A planer's fence slides across its table on a single arm, which this part provides.

- Datums: the clamping sleeve's axis, which runs level across the machine, and the middle plane.
- The sleeve has an 8.5 mm bore, 24 mm long, centred on the middle plane. An M6 screw presses on the rod there.
- The fence is a plate of 1.9 mm steel with an 8.1 mm hole. Its underside lies 27 mm above the sleeve's axis, and the hole is 85.4 mm on the user's side of the guiding face.
- The face must move from 95 mm on the user's side of the middle plane to 15 mm beyond it, with the sleeve's bore filled throughout.
- The wood pushes the face toward the user with 100 N, up to 48 mm above the sleeve's axis.
- Rod and plate are joined for good, then painted 0.07 mm thick.
- 30,000 a year.

One bent bar does it: 7.94 mm round S355 steel, which bends cold and welds readily to the plate.

The straight part is 202 mm long to the centre of the upright. With the face 95 mm out, the rod still runs past the far end of the sleeve. The bend has a 12 mm centreline radius, about one and a half diameters. The upright end rises 30.4 mm, passes through the plate's hole and stands 1.5 mm proud for the weld.

Painted, the rod measures about 8.08 mm, so it slides in the 8.5 mm bore with 0.4 mm of play until the screw presses it against the wall.

The push bends the rod with 100 x 48 = 4.8 N m, which is 98 MPa, far below yield. Stiffness is the limit: fully extended, that load leans the fence by about 1.3 degrees. Normal hand pressure is lighter, and the lean falls in proportion.

The part in OpenSCAD (millimetres):

```openscad
/*
Fence rod.

The origin is where the upright's axis meets the straight part's, which is the sleeve's axis.
z runs up the upright, y along the straight part, away from the user. The middle plane is
at y = 177 when the face is 91.6 mm on the user's side of it.
ROD[1] and FENCE_Z are heights in the whole planer, of the sleeve's axis and the plate's
underside; only their difference of 27 mm shapes the rod.
*/

$fn = 96;

ROD = [-143.5, 164];
ROD_D = 7.938;
ROD_BEND = 12;
ROD_OUT = 177;
ROD_IN = 25;
FENCE_Z = 191;
FENCE_T = 1.9;
ROD_RISE = FENCE_Z + FENCE_T + 1.5 - ROD[1];
eps = 0.01;

module upright() {
    translate([0, 0, ROD_BEND - eps])
        cylinder(d = ROD_D, h = ROD_RISE - ROD_BEND + eps);
}

module bend() {
    translate([0, ROD_BEND, ROD_BEND])
        rotate([0, 90, 0])
            rotate([0, 0, -90])
                rotate_extrude(angle = 90)
                    translate([ROD_BEND, 0])
                        circle(d = ROD_D);
}

module straight() {
    translate([0, ROD_BEND - eps, 0])
        rotate([-90, 0, 0])
            cylinder(d = ROD_D, h = ROD_OUT + ROD_IN - ROD_BEND + eps);
}

module rod() {
    union() {
        upright();
        bend();
        straight();
    }
}

rod();
```
